Four push buttons on the rear wall of a palletizing robot's connector box each release one joint's brake, and the arm may then drop. Nobody may press one by leaning on the box, dragging a cable past it or setting a crate against it. A gloved finger must still reach each button on purpose.

The buttons sit in a level row, 35 mm apart, on a flat upright wall of 1.9 mm stainless sheet. Each has a collar 19 mm across and stands 3.5 mm out. Above the row there are 31 mm to the box's rim, and below it 28 mm to a connector. Sideways, 107 mm are free from the row's middle. The wall must stay watertight. It is hosed down. 1,500 a year.

Only a finger should get in, so the buttons lie behind a sheet with one 26 mm hole over each. The sheet's face stands 16 mm off the wall and the buttons 3.5 mm, so anything flat stops 12.5 mm short of them.

A hat section does this in one piece: stainless 304, 1.9 mm, laser cut with four bends, then tumbled because hands meet its edges. It is 184 mm long and 44 mm wide, inside the room above and below. Between the holes and beside them 9 mm of sheet remain, and the outer holes end 2 mm before the bends.

The long sides stay open, so water and dust fall out. Each foot has one 4.5 mm hole for an M4 screw, 84 mm from the middle, into a closed-end nut in the wall that keeps it tight.

The model, in CadQuery:

```python
"""Button guard, drawn lying flat: x runs along the row from its middle, and z points out of the wall from its face."""

import cadquery as cq

CLEARANCE = {3: 3.4, 4: 4.5, 5: 5.5, 6: 6.6, 8: 9, 10: 11, 12: 13.5, 16: 17.5, 24: 28}
SHEET = 1.9
BEND_R = 2.5

HALF = SHEET / 2

BUTTONS = [-200, -165, -130, -95]  # along the rear wall
BUTTON_GUARD = sum(BUTTONS) / len(BUTTONS)  # only a finger reaches through its holes
GUARD_WIDE, GUARD_HIGH, GUARD_SCREWS, FINGER_HOLE = 44, 16, [(84, 0), (-84, 0)], 26
GUARD_PATH = [
    (-92, SHEET),
    (-71 - HALF, SHEET),
    (-71 - HALF, GUARD_HIGH),
    (71 + HALF, GUARD_HIGH),
    (71 + HALF, SHEET),
    (92, SHEET),
    (92, 0),
    (71 - HALF, 0),
    (71 - HALF, GUARD_HIGH - SHEET),
    (-71 + HALF, GUARD_HIGH - SHEET),
    (-71 + HALF, 0),
    (-92, 0),
]

guard = cq.Workplane("XZ").polyline(GUARD_PATH).close().extrude(GUARD_WIDE / 2, both=True)

# insides of the bends, then their outsides
guard = (
    guard.edges("|Y")
    .filter(lambda e: abs(e.Center().x) < 80 and HALF < e.Center().z < GUARD_HIGH - HALF)
    .fillet(BEND_R)
)
guard = (
    guard.edges("|Y")
    .filter(lambda e: abs(e.Center().x) < 80 and not HALF < e.Center().z < GUARD_HIGH - HALF)
    .fillet(BEND_R + SHEET)
)

top = cq.Workplane("XY", origin=(0, 0, GUARD_HIGH))
guard = guard.copyWorkplane(top).pushPoints(GUARD_SCREWS).hole(CLEARANCE[4])
guard = guard.copyWorkplane(top).pushPoints([(y - BUTTON_GUARD, 0) for y in BUTTONS]).hole(FINGER_HOLE)

result = guard
```
